Design the plug that gathers three air fittings at the root of a soft arm and seats them in a holder. Take z = 0 at the plug's underside, on the arm's axis.

**Fittings:** each has a 10 mm neck, 9.3 mm long, between a 14 mm shoulder below and a 15 mm flange above. They sit on a radius of 11.26 mm at 45°, 165° and 285°. They arrive already fixed to 18.8 mm tubes, so they cannot be threaded through a hole.

**Holder:** a collar that springs open, entered from below. Its bore is 41.4 mm up to z = 2, 43 mm up to z = 9.4, and 38 mm above that. A key 5 mm wide stands 5 mm into the bore at 225°.

**Lead:** a 3.3 mm sleeved lead, to be gripped at radius 17 mm, 105°, and fitted from the side.

The plug carries 50 N downward and 0.70 N m of twist. It is replaced with the arm; 12 a year.

Since the fittings can only come from the side, the plug has three open slots, 10.3 mm wide and flared to 12.0 mm at the 43 mm rim. At 9 mm high it leaves the necks 0.3 mm of play.

The outside is 43 mm, stepped to 40.8 mm below z = 2. The step rests on the holder's ledge over a width of 0.8 mm. With the slots taken out, some 70 mm² remains, so 50 N presses with less than 1 MPa. The top edge tapers by 1 mm over 2.5 mm to spring the collar open.

A 5.6 mm keyway takes the twist, about 37 N at 19 mm radius. The lead snaps through a 2 mm throat into a 2.8 mm hole, which squeezes its sleeve.

It is printed in PETG on its top face, so that the load-bearing step is a clean top layer without support.

The model, in build123d:

```python
"""Base insert. Takes the three finished tubes from the side by their barbs' necks, and grips the lamp's lead in a notch."""

import math
from build123d import *

TUBE_PITCH = 19.5
TUBE_CIRCLE = TUBE_PITCH / math.sqrt(3)
BEND, RIGHT, LEFT = range(3)  # the bending tube, and the tubes with a right-hand and a left-hand helix
TUBE_ANGLES = (180, 300, 60)
CLOCK = -15  # the bundle's turn in the collar
NECK_D = 10
EDGE = 0.4
LEAD_IN = 0.6
COLLAR_BORE = 43
LEDGE_BORE = 41.4
LEDGE_H = 2
INSERT_RAMP = (1, 2.5)
INSERT_H = 9
KEY_W, KEY_L, KEY_ANGLE = 5, 5, 240  # between two barbs, and too wide for the lead's notch
PRINT_PLAY = 0.3
WIRE_HOLE_D, WIRE_THROAT, WIRE_HOLE_R, WIRE_HOLE_ANGLE = 2.8, 2, 17, 120


def half_section(corners):
    """The sketch of a round piece from its (radius, z) corners."""
    with BuildSketch(Plane.XZ, mode=Mode.PRIVATE) as section:
        Polygon(*corners, align=None)
    return section.sketch


seat, step, slot = COLLAR_BORE / 2, LEDGE_BORE / 2 - PRINT_PLAY, NECK_D / 2 + PRINT_PLAY / 2
mouth, flare = step - TUBE_CIRCLE - 3 * LEAD_IN, slot + 2 * LEAD_IN
with BuildPart() as insert:
    rim = [(step - EDGE, 0), (step, EDGE), (step, LEDGE_H), (seat, LEDGE_H), (seat, INSERT_H - INSERT_RAMP[1]), (seat - INSERT_RAMP[0], INSERT_H)]
    revolve(half_section([(0, 0), *rim, (0, INSERT_H)]), Axis.Z)
    with BuildSketch():
        with PolarLocations(TUBE_CIRCLE, 3, TUBE_ANGLES[BEND] + CLOCK):
            Circle(slot)
            Polygon((0, -slot), (mouth, -slot), (seat - TUBE_CIRCLE, -flare), (seat - TUBE_CIRCLE, flare), (mouth, slot), (0, slot), align=None)
        with PolarLocations(seat, 1, KEY_ANGLE + CLOCK):
            Rectangle(2 * (KEY_L + PRINT_PLAY), KEY_W + 2 * PRINT_PLAY)
        with PolarLocations(WIRE_HOLE_R, 1, WIRE_HOLE_ANGLE + CLOCK):
            Circle(WIRE_HOLE_D / 2)
            Rectangle(seat, WIRE_THROAT, align=(Align.MIN, Align.CENTER))
    extrude(amount=INSERT_H, mode=Mode.SUBTRACT)

result = insert.part
```
